A rubber seal in a vacuum gauge has to be held up where it spans the open end of the measuring bore. This disc does that.

Take the pocket floor as datum. The pocket is 10 mm across, and the bore in its floor opens to 7 mm at the edge. The seal's face lies 2.0 mm above the floor and presses with about 130 N. Two live pins, 1.5 mm thick, pass through at 1.6 mm either side of the axis. They carry up to 10 V and must stay insulated from each other and from the metal pocket.

The disc sits in high vacuum, is baked at 100 °C, and must not hide pockets of air that leak out slowly. Rubber must not creep far into the gaps round it. We use 2,000 a year.

Steatite insulates, gives off almost no gas and does not creep under the rubber. It is pressed and fired, which scatters sizes by about 1%. A 9.8 mm disc in the 10 mm pocket and 1.7 mm holes on 1.5 mm pins allow for that, and still leave the rubber gaps of only 0.1 mm a side.

The thickness is the 2 mm given. Over the 7 mm opening the bending stress is about 1.2 × 1.8 MPa × 3.5² / 1.7² = 9 MPa at the grooved section, before the holes concentrate it, which is low for steatite.

A groove 0.8 wide and 0.3 deep crosses the floor side, at right angles to the line of the pins. It drains the air round the rim into the bore. The floor-side edge has a 0.5 mm chamfer.

CAD program (FreeCAD, mm):

```python
"""Backing disc. Carries the seal over the bore; the groove vents its rim.

Drawn upside down: z = 0 lies on the pocket floor, and the seal presses on the face at z = -2.
"""

import FreeCAD as App
import Part
from FreeCAD import Vector

LEAD_IN = 0.5
BACKING_D, BACKING_T, BACKING_HOLE, VENT_W, VENT_DEPTH = 9.8, 2, 1.7, 0.8, 0.3
FEED_R = 1.6

disc = Part.makeCylinder(BACKING_D / 2, BACKING_T, Vector(0, 0, -BACKING_T))
top_rim = [e for e in disc.Edges if abs(e.CenterOfMass.z) < 0.01]
disc = disc.makeChamfer(LEAD_IN, top_rim)

holes = [Part.makeCylinder(BACKING_HOLE / 2, BACKING_T + 2, Vector(x, 0, -BACKING_T - 1))
         for x in (FEED_R, -FEED_R)]
vent = Part.makeBox(VENT_W, BACKING_D, VENT_DEPTH,
                    Vector(-VENT_W / 2, -BACKING_D / 2, -VENT_DEPTH))

result = disc.cut(holes + [vent])
Part.show(result)
```
